A piezo stack lies in a steel frame's window and needs a firm seat at its tail, matched to its own length. The stack's front end pushes a sprung lever, which must lie level at 0 V and 25 °C. Take the centre of the stack's 10 x 10 mm tail face as datum: the window's end wall is 11.5 mm behind it, nominally, and has an 8.5 mm hole on the axis. The window is 14 mm wide and 21 mm high, centred on the axis, open above, with 0.5 mm corner radii. The seat carries up to 1,600 N along the axis, keeps the stack centred across the window, and works from 10 to 40 °C, over which the frame outgrows the ceramic. 300 are needed a year.

Stacks and windows both vary by more than the lever may tilt, so this cap is the piece that gets fitted: a plain block milled long, then lapped on its rear face to the measured length, 11.5 mm nominally.

It is 13.9 mm wide and slides into the window from above. Two lips, 1 mm high and 10.2 mm apart, hold the stack on the centre line with 0.1 mm on each side. At 21 mm tall it uses the window's full height, and the pressure on the wall round the hole is only about 8 MPa. The rear edges have 0.5 mm chamfers to clear the window's corners.

I choose 7075-T6 because it grows about twice as much as the steel frame. That makes up a little of what the ceramic lacks, some 2 µm over 15 °C more than a steel cap would.

The model, in FreeCAD:

```python
"""Tail cap. It slides into the window from above; its lips hold the stack on the line of thrust.

The origin is the centre of the stack's tail face; z runs back to the window's end wall, y along the window's height.
"""

import FreeCAD as App
import Part
from FreeCAD import Vector

EDGE = 0.5  # chamfer on the rear face's edges
AMP_H = 21
THROAT = 2
POST_L = 6.5
WINDOW_L = 86.5
WINDOW_W = 14
STACK_Z = AMP_H / 2
WINDOW_X = -THROAT - POST_L
STACK_W = 10
STACK_L = 72
NOSE_L = 11.5
TAIL_W, TAIL_LIP, TAIL_PLAY = 2 * STACK_Z, 1, 0.1
STACK_BACK = -NOSE_L - STACK_L
TAIL_L = STACK_BACK - WINDOW_X + WINDOW_L  # faced and lapped to suit its stack, so that the sprung lever lies level at 0 V and 25 C

cap_w = WINDOW_W - TAIL_PLAY
slot_w = STACK_W + 2 * TAIL_PLAY

cap = Part.makeBox(cap_w, TAIL_W, TAIL_LIP + TAIL_L, Vector(-cap_w / 2, -TAIL_W / 2, -TAIL_LIP))
slot = Part.makeBox(slot_w, TAIL_W, 2 * TAIL_LIP, Vector(-slot_w / 2, -TAIL_W / 2, -2 * TAIL_LIP))
cap = cap.cut(slot)

top_edges = [e for e in cap.Edges if e.CenterOfMass.z > TAIL_L - 0.01]
cap = cap.makeChamfer(EDGE, top_edges)

result = cap
Part.show(result)
```
